The right control flap of a tailless drone needs an upper skin that continues the wing's surface. Datum: x aft, y to starboard, z up.

- Hinge line in plan: from x 694, y 503 to x 838, y 1,000. It lies 3.9 mm under the wing's outer surface at both ends, and less between them, down to about 2.5 mm near y 890. The flap swings 22° up and down.
- The fixed wing's skin ends 1 mm ahead of the hinge line, and at y 501.5 and 1,001.5. Nothing may touch over the whole swing.
- The inside contour falls from z 306 near the hinge to z 290 at the tail (x 800) at the inner end, and from z 335 to z 324 (x 918) at the outer end.
- It is bonded to a spar just behind the hinge, to ASA ribs near both ends, to a control horn near y 767, and to the lower skin at the tail.
- Air pressure up to 1 kPa; sun and rain.
- 40 right-hand pieces a year.

The critical place is the front edge when the flap swings up, because the edge then moves forward over the hinge. I set it 1 mm behind the hinge line. At 22° its outer corner reaches 3.9 × sin 22° − 1 × cos 22° = 0.5 mm ahead of the line, and the fixed skin begins at 1 mm. About 0.5 mm remains. With a setback of only 0.5 mm no gap would be left.

The ends lie at y 504.5 and 998.5, 3 mm from the fixed skin. The rear edge follows the wing's tail, so the piece is about 104 mm wide at the inner end and 79 mm at the outer.

It is thermoformed from ASA, which grows with the ribs, then routed to outline and painted. The wall is 1.2 mm. Between spar and tail, a 95 mm strip under 1 kPa sees 0.75 × 0.001 × 95² / 1.2² = 4.7 MPa, which ASA bears easily. Its stiffness is what falls short: at a modulus of 2,200 MPa, a flat strip would bulge by 5 × 0.001 × 95⁴ / (32 × 2,200 × 1.2³) = 3.3 mm, too much for a surface that continues the wing's. So the flap needs two more ribs on each side of the horn, evenly spaced, before it is made. Bays of 87 mm, held on four sides, then bulge by about 0.053 × 0.001 × 87⁴ / (2,200 × 1.2³) = 0.8 mm. The skin itself stays as drawn.

The part in build123d (millimetres):

```python
"""Right elevon top."""

import math
from functools import cache
from build123d import *

SKIN = 1.2
GLUE = 0.08  # bond line
SEAM = 0.8  # gap round covers and between shells
LE_X, LE_Z, LE_SWEEP, LE_RISE = 91, 316, 26, 2.2  # leading edge, carried on to the centre line
TE_X, TE_Z, TE_SWEEP, TE_RISE = 679, 256, 13.4, 3.8  # trailing edge
THICK_ROOT, THICK_FALL = 10.7, 2  # per cent of the chord, and its fall in a metre of span
NOSE_TRIM = 1.35  # the skins are cut upright this far from their seam at the leading edge
ROOT_CAMBER, WING_CAMBER, CAMBER_BLEND = (0.1, 0.85), (0.22, 0.55), 240
NOSE_BLEND = (25, -14, 70, -22, 95)  # apex radius; shift in x and its width; shift in z and its width
TAIL_BLEND = (40, 40, 85, 25, 62)
HUMP, HUMP_HALF = 23, 235  # the fuselage's back above the wing
CURL_Y, CURL = 850, (34, 1, 2, 4)  # from here the edges curve into the tip: LE x, LE z, TE x, TE z
PANEL_Y, TIP_Y = 455, 1060  # the outer panels come off at PANEL_Y; the tip is a piece of its own
ELEVON_IN, ELEVON_OUT = (694, 503), (838, 1000)  # hinge line in plan
HINGE_DEPTH = 3.9
HINGE_GAP = 2
END_GAP = 3
ELEVON_LEAN = 24
HINGE_SET = 1.8
SERVO_AT = 275
HORN_T = 3.04


def tan(degrees):
    return math.tan(math.radians(degrees))


def steps(a, b, count):
    return [a + (b - a) * k / count for k in range(count + 1)]


def curve(point, a=0.0, b=1.0, count=20):
    """A spline along point(s), from s = a to b."""
    e = (b - a) / count / 100
    ways = [(point(s + e) - point(s - e)) * 50 for s in (a, b)]
    return Edge.make_spline([point(s) for s in steps(a, b, count)], ways, parameters=list(range(count + 1)), scale=False)


def closed(*edges):
    """The edges in turn, with a line across each gap."""
    ring = []
    for edge, after in zip(edges, edges[1:] + edges[:1]):
        ring += [edge] + ([Edge.make_line(edge @ 1, after @ 0)] if (edge @ 1 - after @ 0).length > 1e-4 else [])
    return Wire(ring)


def wing_edges(y):
    """Leading edge x, z and trailing edge x, z at span y."""
    def line(x, z, sweep, rise, blend):
        radius, dx, wx, dz, wz = blend
        run = math.hypot(y, radius)
        return x + run * tan(sweep) + dx * math.exp(-(y / wx) ** 2), z + run * tan(rise) + dz * math.exp(-(y / wz) ** 2)
    curl = max(0.0, (abs(y) - CURL_Y) / (TIP_Y - CURL_Y)) ** 3
    straight = line(LE_X, LE_Z, LE_SWEEP, LE_RISE, NOSE_BLEND) + line(TE_X, TE_Z, TE_SWEEP, TE_RISE, TAIL_BLEND)
    return [v + c * curl for v, c in zip(straight, CURL)]


def airfoil(s):
    """Place along the chord (in chords) and half thickness (0 to 1); s is 0 at the nose and 1 at the tail."""
    root = math.sqrt(2) * math.sin(s * math.pi / 4)
    u = root * root
    return u, 2.8 * root * (1 - u) * (1 - 0.23 * u)


def camber(y, u):
    """Height of the camber line over the chord, in chords."""
    root, wing = (scale * u * (1 - u) * (dip - u) for scale, dip in (ROOT_CAMBER, WING_CAMBER))
    return wing + (root - wing) * math.exp(-(y / CAMBER_BLEND) ** 4)


def half_thickness(y, chord):
    return chord * (THICK_ROOT - THICK_FALL * abs(y) / 1000) / 200


def mould(y, side, s):
    """x, z on the inside of the upper (side 1) or lower (-1) skin."""
    x0, z0, x1, z1 = wing_edges(y)
    u, half = airfoil(s)
    half *= half_thickness(y, x1 - x0)
    if side > 0:  # the apex runs into the pod's nose, and the back rises towards the tail cone
        half *= 1 - 0.75 * math.exp(-(y / 60) ** 2 - u / 0.05)
        half += HUMP * u ** 1.7 * (1 - u) / 0.17 * math.exp(-(y / (0.6 * HUMP_HALF)) ** 2)
    return x0 + u * (x1 - x0), z0 + u * (z1 - z0) + camber(y, u) * (x1 - x0) + side * (half + GLUE / 2)


def wing_point(y, side, s, lift=0.0):
    """A point that stands off the mould by lift; the trailing edge is cut upright."""
    e = 1e-4
    (x, z), (xs, zs), (xy, zy) = mould(y, side, s), mould(y, side, s + e), mould(y + e, side, s)
    run = math.hypot(xs - x, zs - z)
    tx, tz = (xs - x) / run, (zs - z) / run
    nx, nz = -side * tz, side * tx
    lift *= math.hypot(1, ((xy - x) * nx + (zy - z) * nz) / e)
    back = -lift * nx / tx * s ** 6 if s > 0.1 else 0
    return Vector(x + lift * nx + back * tx, y, z + lift * nz + back * tz)


def wing_s(x, y):
    x0, _, x1, _ = wing_edges(y)
    return math.acos(1 - min(max((x - x0) / (x1 - x0), 0), 1)) * 2 / math.pi


def wing_z(x, y, side, lift=0.0):
    """Height of a skin over x, y."""
    z = lambda a, b: mould(b, side, wing_s(a, b))[1]
    return z(x, y) + side * lift * math.hypot(1, (z(x + 0.01, y) - z(x, y)) * 100, (z(x, y + 0.01) - z(x, y)) * 100)


def wing_line(y, side, lift, a=0.0, b=1.0):
    return curve(lambda s: wing_point(y, side, s, lift), a, b)


def stations(y0, y1):
    return steps(y0, y1, max(4, round((y1 - y0) / (22 if y0 < 200 else 40))))


@cache
def skin(y0, y1, side, inner=0.0, outer=SKIN, a=0.0, b=1.0):
    """A skin between two spans, from s = a to b."""
    def section(y):
        inside = wing_line(y, side, inner, a, b)
        if a:
            return closed(inside, wing_line(y, side, outer, b, a))
        s, level = 0.01, (inside @ 0).Z
        for _ in range(30):
            s *= NOSE_TRIM / abs(wing_point(y, side, s, outer).Z - level)
        outside = wing_line(y, side, outer, b, s)
        return closed(inside, outside, Edge.make_line(outside @ 1, ((outside @ 1).X, y, level)))
    return Solid.make_loft([section(y) for y in stations(y0, y1)])


def prism(face, height=600):
    """The flat outline, drawn straight through everything."""
    face = face.faces()[0]
    way = face.normal_at() * height
    return Solid.extrude(face.translate(-way), way * 2)


HINGE_ENDS = [Vector(x, y, wing_z(x, y, 1, SKIN) - HINGE_DEPTH) for x, y in (ELEVON_IN, ELEVON_OUT)]
HINGE_WAY = (HINGE_ENDS[1] - HINGE_ENDS[0]).normalized()
AFT = HINGE_WAY.cross(Vector(0, 0, 1)).normalized()
DOWN = HINGE_WAY.cross(AFT)


def on_hinge(along, aft=0.0, down=0.0):
    return HINGE_ENDS[0] + HINGE_WAY * along + AFT * aft + DOWN * down


def hinge_x(y, aft=0.0):
    """x of a line parallel to the hinge, in plan."""
    return ELEVON_IN[0] + (y - ELEVON_IN[1]) * HINGE_WAY.X / HINGE_WAY.Y + aft / AFT.X


PANEL = (PANEL_Y + SEAM / 2, TIP_Y - GLUE)


def lower_setback(y):
    """The elevon's lower skin begins this far behind the hinge, so that it can swing down."""
    depth = HINGE_ENDS[0].Z + (y - ELEVON_IN[1]) * HINGE_WAY.Z / HINGE_WAY.Y - wing_z(hinge_x(y), y, -1, SKIN)
    return HINGE_SET + depth * tan(ELEVON_LEAN)


def elevon_outline(y0, y1, aft0, aft1, radius=0.0):
    with BuildSketch() as plan:
        Polygon((hinge_x(y0, aft0), y0), (1000, y0), (1000, y1), (hinge_x(y1, aft1), y1), align=None)
        if radius:
            fillet(plan.vertices(), radius)
    return plan.sketch


ELEVON_Y = (ELEVON_IN[1] + END_GAP / 2, ELEVON_OUT[1] - END_GAP / 2)
HORN_ROOT = (13, 27)  # where it passes the lower skin, behind the hinge
side = 1

setbacks = [HINGE_GAP / 2 if side > 0 else lower_setback(y) for y in ELEVON_Y]
slot = on_hinge(SERVO_AT, sum(HORN_ROOT) / 2, 15)
with BuildPart() as piece:
    add(skin(*PANEL, side))
    add(prism(elevon_outline(*ELEVON_Y, *setbacks)), mode=Mode.INTERSECT)
    if side < 0:
        with BuildSketch(Plane((slot.X, slot.Y, 0), x_dir=AFT, z_dir=(0, 0, 1))):
            with Locations((-6, 0)):
                SlotOverall(HORN_ROOT[1] - HORN_ROOT[0] + 18, HORN_T + 1.5)
        extrude(amount=400, mode=Mode.SUBTRACT)

result = piece.part
```
